A stepper's 5 mm shaft has to drive an 8 mm lead screw without backlash, at up to 1,050 rpm and 0.44 N m. Measured from the face of a thrust bearing that this part runs against, the shaft ends at 14.8 mm and the screw begins at 15.5. The bearing's race is 12 mm across with a 5 mm bore. The screw's push, up to 435 N in a jam, must pass through the part into that race. In an overrun the carriage's nut strikes the other end on a ring of 10.5 mm outside diameter. A beam lies 14 mm below the axis, and every millimetre of length is lost from the stroke, so stay within 28 mm. Shaft and screw are fitted at different times, so each must be gripped separately; 1,500 a year.

Separate gripping without play suggests a split clamp for each shaft in one rigid body. I turn it from 6061-T6, 20 mm across and 25 long, with a 5 mm and an 8 mm bore of 12.5 each, bored from one end for alignment. The square end face runs on the thrust bearing.

A 0.8 mm slit runs lengthwise through the bore and leaves a 3 mm web as a hinge. A cross slit at mid-length parts one side into two jaws, so each M3 screw closes only its own.

At 0.8 N m a screw pulls 0.8 / (0.2 x 0.003) = 1.3 kN. The hinge's lever, 15 to 8.5 mm, makes that 2.35 kN on the shaft, and with friction of 0.15 on two sides it holds about 700 N, an estimate to be tested. A jam asks for 449: 435 along the axis and 110 around it. The screw heads clear the beam by 3 mm.

The part in OpenSCAD (millimetres):

```openscad
// Coupling.

$fn = 96;

CLEAR_D = 3.4;  // M3 clearance
EDGE = 0.3;  // edge break
SHAFT_D = 5;
SCREW_D = 8;
COUPLING_D = 20;
COUPLING_L = 25;
SLIT_W = 0.8;
COUPLING_WEB = 3;  // the hinge under the slit
CLAMP_D = 3;
CLAMP_PITCH = 14;
CLAMP_R = 6.5;
CLAMP_SEAT = 3;
CLAMP_CBORE_D = 6;
CLAMP_AT = [for (s = [-1, 1]) (COUPLING_L + s * CLAMP_PITCH) / 2];
eps = 0.01;

// stepped bore, with the edges broken at both ends
module body() {
    rotate_extrude()
        polygon([
            [SHAFT_D / 2 + EDGE, 0],
            [COUPLING_D / 2 - EDGE, 0],
            [COUPLING_D / 2, EDGE],
            [COUPLING_D / 2, COUPLING_L - EDGE],
            [COUPLING_D / 2 - EDGE, COUPLING_L],
            [SCREW_D / 2 + EDGE, COUPLING_L],
            [SCREW_D / 2, COUPLING_L - EDGE],
            [SCREW_D / 2, COUPLING_L / 2],
            [SHAFT_D / 2, COUPLING_L / 2],
            [SHAFT_D / 2, EDGE]
        ]);
}

// clamp screw along +z: thread below, clearance and head seat above
module clamp_screw() {
    translate([0, 0, -COUPLING_D / 2])
        cylinder(d = CLAMP_D, h = COUPLING_D / 2 + eps);
    cylinder(d = CLEAR_D, h = COUPLING_D / 2);
    translate([0, 0, CLAMP_SEAT])
        cylinder(d = CLAMP_CBORE_D, h = COUPLING_D / 2);
}

difference() {
    body();
    for (z = CLAMP_AT)
        translate([0, CLAMP_R, z])
            rotate([0, 90, 0])
                clamp_screw();
    translate([0, COUPLING_WEB, COUPLING_L / 2])
        cube([SLIT_W, COUPLING_D, COUPLING_L + 2 * eps], center = true);
    // the cross slit lets each jaw close on its own shaft
    translate([COUPLING_D / 2, 0, COUPLING_L / 2])
        cube([COUPLING_D, COUPLING_D + 2 * eps, SLIT_W], center = true);
}
```
